Fixed to the side of an air slide's body, this part holds an M8x1 stop screw that takes blows of 210 N along the stroke. Heights are from the body's base and distances from its centre line. The stop screw's axis is 16.5 mm up and 27 mm out. The body offers a flat seat 19.5 mm out, 8.6 mm wide along the stroke and 13 mm high, 0.5 mm deep, with M3 threads 4.8 mm deep at heights of 3.3 and 9.3 mm. Above 13.5 mm the moving table slides past, its side 20 mm out. A hose fitting begins 4.75 mm behind the seat's middle. The slide may be 26 mm high and reach 40 mm out on this side. We need 6,000 a year.

Every contour of this bracket runs along the stroke, so it can be a slice of extruded 6061-T6 profile, 8.5 mm thick. The M8x1 thread is cut while the slice still has stock to hold by, then the faces are milled, which leaves full thread right through.

The blow acts 7.5 mm out from the seat and tips the bracket over half its thickness. The two M3 screws share 210 × 7.5 / 4.25 = 370 N. The seat's flanks back up their grip against twisting.

The foot is 10 mm thick, so M3x14 screws reach 4 mm into the body. Above 12.3 mm the profile steps out to 34 mm. The step clears the upper screw's head by 0.25 mm and leaves 0.9 mm of metal beside the M8 thread at its tightest corner. The inner face stands 0.5 mm off the moving table.

The part in build123d (millimetres):

```python
"""Stopper bracket. z from its middle."""

from math import radians, tan
from build123d import *

WIDTH = 40
FINE_EDGE = 0.2
THREAD_MOUTH = 0.1  # how far a tapped hole's chamfer reaches past the thread
DRILL_POINT = 140
PITCH = {2: 0.4, 2.5: 0.45, 3: 0.5, 4: 0.7, 5: 0.8, 8: 1}  # ISO metric; M8 is the fine thread
CLEARANCE = {2: 2.4, 3: 3.4}
FIXING_M = 3
FIXING_XS = (3.3, 9.3)
BRACKET_SEAT_DEPTH = 0.5
SCREW_X = 16.5  # height of the stop screw, here called the adjuster
BRACKET_THICK, BRACKET_HEIGHT, BRACKET_REACH, BRACKET_FOOT_X = 8.5, 21.5, 14, 0.5
BRACKET_LEG, BRACKET_STEP_X, BRACKET_BEVEL, STOPPER_CLEAR = 10, 12.3, 1.5, 0.5
ADJUSTER_M = 8
ADJUSTER_Y = 27
SIDE = WIDTH / 2
BRACKET_Y = SIDE - BRACKET_SEAT_DEPTH
Y = Vector(0, 1, 0)
Z = Vector(0, 0, 1)


def facing(way, *points):
    """Places on a face whose outward normal is way."""
    return [Plane(point, z_dir=way).location for point in points]


def drilled(d, depth, mouth=FINE_EDGE, point=DRILL_POINT):
    """The room of a hole along -z, with its chamfered mouth and the drill's point."""
    with BuildPart() as hole:
        with BuildSketch(Plane.XZ):
            rim = [(d / 2 + mouth, 0), (d / 2, -mouth)] if mouth else [(d / 2, 0)]
            Polygon((0, -depth - d / 2 / tan(radians(point / 2))), (d / 2, -depth), *rim[::-1], (0, 0), align=None)
        revolve(axis=Axis.Z)
    return hole.part


def tapped(m, thread, depth=None, mouth=THREAD_MOUTH, point=DRILL_POINT):
    """The room of a tapped hole along -z; with a depth it is blind, and the core drill runs on so far."""
    with BuildPart() as hole:
        add(drilled(m, thread, mouth, 180))
        if depth:
            add(drilled(m - PITCH[m], depth, 0, point))
    return hole.part


def rims(part, *zs):
    """The outer edges of the faces that lie across z at these heights."""
    return [edge for face in part.faces().filter_by(Plane.XY) if any(abs(face.center().Z - z) < 1e-6 for z in zs) for edge in face.outer_wire().edges()]


def bracket_outline():
    top, out, inner = BRACKET_FOOT_X + BRACKET_HEIGHT, SIDE + BRACKET_REACH, SIDE + STOPPER_CLEAR
    with BuildSketch() as outline:
        Polygon((BRACKET_FOOT_X, BRACKET_Y), (BRACKET_STEP_X, BRACKET_Y), (BRACKET_STEP_X + inner - BRACKET_Y, inner), (top, inner), (top, out),
                (BRACKET_STEP_X, out), (BRACKET_STEP_X, BRACKET_Y + BRACKET_LEG), (BRACKET_FOOT_X, BRACKET_Y + BRACKET_LEG), align=None)
        chamfer(outline.vertices().group_by(Axis.Y)[-1], BRACKET_BEVEL)
    return outline.sketch


with BuildPart() as bracket:
    extrude(bracket_outline(), BRACKET_THICK / 2, both=True)
    chamfer(rims(bracket, -BRACKET_THICK / 2, BRACKET_THICK / 2), FINE_EDGE)
    with Locations(*facing(-Z, (SCREW_X, ADJUSTER_Y, -BRACKET_THICK / 2)), *facing(Z, (SCREW_X, ADJUSTER_Y, BRACKET_THICK / 2))):
        add(tapped(ADJUSTER_M, BRACKET_THICK / 2), mode=Mode.SUBTRACT)
    with Locations(*facing(Y, *[(x, BRACKET_Y + BRACKET_LEG, 0) for x in FIXING_XS])):
        add(drilled(CLEARANCE[FIXING_M], BRACKET_LEG, 0), mode=Mode.SUBTRACT)

result = bracket.part
```
